In a pool cleaner, water flows in from all sides above the pump motor's head and is driven up by an impeller. This part leads the water in, surrounds the impeller and reaches to the outlet grille. Origin: pump axis at the head's top face, z up, in mm.

- A round boss on the head, 29 across and 18 high, is free to carry the part. It tapers by 0.6° a side, to 28.6 at its top.
- Four motor screws at radius 25, spaced 90°, have heads up to z 4.1.
- Impeller: 59 across, z 32 to 48, hub 14 across.
- Grille: underside at z 62, bore 62; its spigot leaves radius 35 free from z 56 up.
- Foam floats stand 49 to either side of the axis.
- Flow 5 l/s; swirl torque up to 0.35 N m.
- Chlorinated water, 35 °C.
- Quantity: 4,000 a year.

An axial impeller loses flow round its tips, so the duct fits closely: 61 mm bore round a 59 mm impeller, just over 1 mm of gap on each side. The bore widens slightly upward for the mould and ends at 62 mm, flush with the grille's.

Below, a bell mouth opens to 69 mm at z 18. The ring-shaped inlet under it has 2π × 34.6 × 18 = 3,900 mm², against 2,580 at the impeller. Between the two, hub and vanes leave only π × (30.6² − 16.8²) − 4 × 2.2 × 13.8 = 1,930 mm² at the throat, so at 5 l/s the water speeds up to 2.6 m/s there and slows to 1.9 at the impeller. This sudden widening costs about 0.2 kPa, or 1 W.

A hub is pushed onto the boss and runs on up toward the impeller's hub. Four vanes of 2.2 mm join it to the duct. Their feet stand between the motor's screw heads, which stop the part from turning: 0.35 N m is only 14 N there. The grille, 0.7 mm above, keeps it from lifting, so it needs no screws.

It is moulded in ABS in a two-plate mould, with the core rising through the bell mouth to the throat.

The part in build123d (millimetres):

```python
"""Guide vane. The head's top face, z 0 in the brief, lies at z = 154 here."""

import math
from build123d import *

DRAFT = 1
PIN_DRAFT = 0.6  # bores, posts and ribs
GRILLE_BORE = 62
TOWER_TOP = 150
HEAD_T = 4
SEAL_BOSS = 29
VANE_Z, VANES, VANE_T = (156, 172, 182, 215.3), 4, 2.2  # vanes' foot, bell mouth, throat, duct's top
Z = Vector(0, 0, 1)


def tan(a):
    return math.tan(math.radians(a))


def bent(points, radii):
    """Straights through the points, with an arc at each corner."""
    points = [Vector(p) for p in points]
    radii = radii if isinstance(radii, (list, tuple)) else [radii] * len(points)
    edges, last = [], points[0]
    for before, corner, after, r in zip(points, points[1:], points[2:], radii):
        a, b = (before - corner).normalized(), (after - corner).normalized()
        reach = r / tan(a.get_angle(b) / 2)
        edges.append(Edge.make_line(last, corner + a * reach))
        last = corner + b * reach
        if r:
            edges.append(Edge.make_tangent_arc(corner + a * reach, -a, last))
    if points[0] == points[-1]:
        return Wire([Edge.make_line(last, edges[0] @ 1), *edges[1:]])
    return Wire([*edges, Edge.make_line(last, points[-1])])


def rounded(points, radii):
    """A closed flat outline with a radius at each corner."""
    points = [Vector(p) for p in points]
    start = (points[0] + points[-1]) / 2
    return bent([start, *points, start], radii)


def oblong(x, y, z, r, grow=0):
    corners = [(x[0] - grow, y[0] - grow, z), (x[1] + grow, y[0] - grow, z), (x[1] + grow, y[1] + grow, z), (x[0] - grow, y[1] + grow, z)]
    return rounded(corners, [c and c + grow for c in (r if isinstance(r, tuple) else [r] * 4)])


def profile(*points):
    """A half section of (radius, z), to be revolved about z."""
    return Face(Wire.make_polygon([(r, 0, z) for r, z in points]))


def turned(*points):
    return Solid.revolve(profile(*points), 360, Axis.Z)


def tray(x, y, z, r=0, draft=DRAFT):
    """A block with round corners that narrows by the draft from z[0] to z[1]; a single number is a half width."""
    x, y = [sorted(v) if isinstance(v, tuple) else (-v, v) for v in (x, y)]
    if not draft:
        return Solid.extrude(Face(oblong(x, y, z[0], r)), Z * (z[1] - z[0]))
    return Solid.make_loft([oblong(x, y, z[0], r), oblong(x, y, z[1], r, -abs(z[1] - z[0]) * tan(draft))], ruled=True)


def rib(a, b, t, z, draft=PIN_DRAFT):
    """A rib from a to b that is t thick at z[0]."""
    run = Vector(b) - Vector(a)
    return Plane(Vector(a), x_dir=run, z_dir=Z).location * tray((0, run.length), t / 2, z, 0, draft)


ROOF = TOWER_TOP + HEAD_T

foot, bell, throat, top = VANE_Z
roof, r, boss = ROOF, GRILLE_BORE / 2 - 0.4, SEAL_BOSS / 2 - 0.03
outline = turned((boss + 1, foot), (r - 4, foot), (r + 3, bell + 3), (r + 1.5, throat), (boss + 1, throat))
with BuildPart() as vane:
    # duct with its bell mouth; hub, pushed onto the seals' boss; vanes, whose feet stand between the heads of the motor's screws
    mouth = [(r + 1, bell + 4.5), (r + 4, bell), (r + 6, bell), (r + 6, bell + 1), (r + 3.4, bell + 5)]
    revolve(profile(*mouth, (r + 2.7, throat), (r + 2.3, top), (r + 0.4, top), (r, throat)))
    revolve(profile((boss + 0.4, roof), (boss + 2, roof), (boss + 2.3, throat), (boss - (throat - roof) * tan(PIN_DRAFT), throat), (boss - 0.01, roof + 1)))
    with PolarLocations(0, VANES):
        add(rib((boss, 0), (r + 4, 0), VANE_T, (throat, foot), DRAFT) & outline)

result = vane.part
```
